At the tip of a painting robot's wrist, the tool flange turns in a crossed-roller bearing. This part closes the front of the bearing's case. Stations are along the flange's axis, forward from the wrist centre.

- Bearing: 55 mm outside, front face at 79. Its outer ring must be clamped.
- Case: 70 mm across, bored 55 mm, ends at 80.35. An O-ring, 55 mm inside and 1 mm thick, lies in a recess in its end.
- Eight M3 screws on a 63 mm circle, evenly spaced: four hold this part to the case, four run on through the case to the wrist.
- Flange: 35 mm neck; behind its 50 mm disc, which begins at 85, the neck is undercut to 33 mm from 82.5.
- A lip seal, 35 x 45 x 4, keeps the grease in.
- Tilting moment on the bearing up to 25 N·m.
- Paint mist and wiping; 1,000 a year.

Clamping is the first job. A spigot, 54.96 mm across and 1.5 mm long, enters the case and meets the bearing's outer ring before the flange of the part can touch the case. The 0.15 mm left between them means that the screws press on the bearing, while the O-ring closes the gap.

The seal's seat is bored 45 mm from the rear. At the front a lip 1 mm thick closes in to 37 mm. It stops the seal from walking out and keeps spray and cloths off it, and it still passes over the 35 mm neck at assembly.

The front face ends at 84.5, half a millimetre short of the turning disc. The screw circle lies outside the disc, so the heads can stand on the face without counterbores.

The screws see little. Only the four long ones carry the moment on to the wrist, and 25 N·m over four on 63 mm is about 400 N each, far below the 2 kN or more to which an M3 is tightened. Aluminium is enough, and a ring this plain is turned from tube, drilled in a jig and painted.

The part in CadQuery (millimetres):

```python
"""Nose ring. Clamps the bearing's outer ring, and holds the lip seal behind a lip that shields it."""

import cadquery as cq

LEAD_IN = 0.5
CLEAR = {3: 3.4, 4: 4.5, 5: 5.5, 6: 6.6, 8: 9, 10: 11, 16: 18}

NOSE_D = 70
TWIST_BEARING_OD, TWIST_BEARING_B, TWIST_BEARING_Y = 55, 10, 69
NOSE_Y = TWIST_BEARING_Y + TWIST_BEARING_B
NOSE_RING_PILOT, NOSE_RING_T, NOSE_RING_LIP, NOSE_SEAL = 1.5, 4, 1, (35, 45, 4)
SCREW_CIRCLE_D, SCREW_COUNT = 63, 8  # every other one holds the ring to the case, the others run on through the case into the wrist

NOSE_RING_Y = NOSE_Y + NOSE_RING_PILOT
NOSE_END = NOSE_RING_Y + NOSE_RING_T
LIP_Y = NOSE_END - NOSE_RING_LIP

PILOT_R = (TWIST_BEARING_OD - 0.04) / 2
NOSE_R = NOSE_D / 2
SEAL_R = NOSE_SEAL[1] / 2
LIP_R = (NOSE_SEAL[0] + 2) / 2
BORE_LEAD_IN = 0.3

# A section of (radius, height): up the outside, then down the bore
NOSE_RING = [
    (PILOT_R - LEAD_IN, NOSE_Y),
    (PILOT_R, NOSE_Y + LEAD_IN),
    (PILOT_R, NOSE_RING_Y),
    (NOSE_R - LEAD_IN, NOSE_RING_Y),
    (NOSE_R, NOSE_RING_Y + LEAD_IN),
    (NOSE_R, NOSE_END - LEAD_IN),
    (NOSE_R - LEAD_IN, NOSE_END),
    (LIP_R + BORE_LEAD_IN, NOSE_END),
    (LIP_R, NOSE_END - BORE_LEAD_IN),
    (LIP_R, LIP_Y + BORE_LEAD_IN),
    (LIP_R + BORE_LEAD_IN, LIP_Y),
    (SEAL_R, LIP_Y),
    (SEAL_R, NOSE_Y + BORE_LEAD_IN),
    (SEAL_R + BORE_LEAD_IN, NOSE_Y),
]

ring = cq.Workplane("XZ").polyline(NOSE_RING).close().revolve(360, (0, 0, 0), (0, 1, 0))

screw_holes = (
    cq.Workplane("XY", origin=(0, 0, NOSE_END))
    .polarArray(SCREW_CIRCLE_D / 2, 0, 360, SCREW_COUNT)
    .circle(CLEAR[3] / 2)
    .extrude(-NOSE_RING_T)
)

result = ring.cut(screw_holes)
```
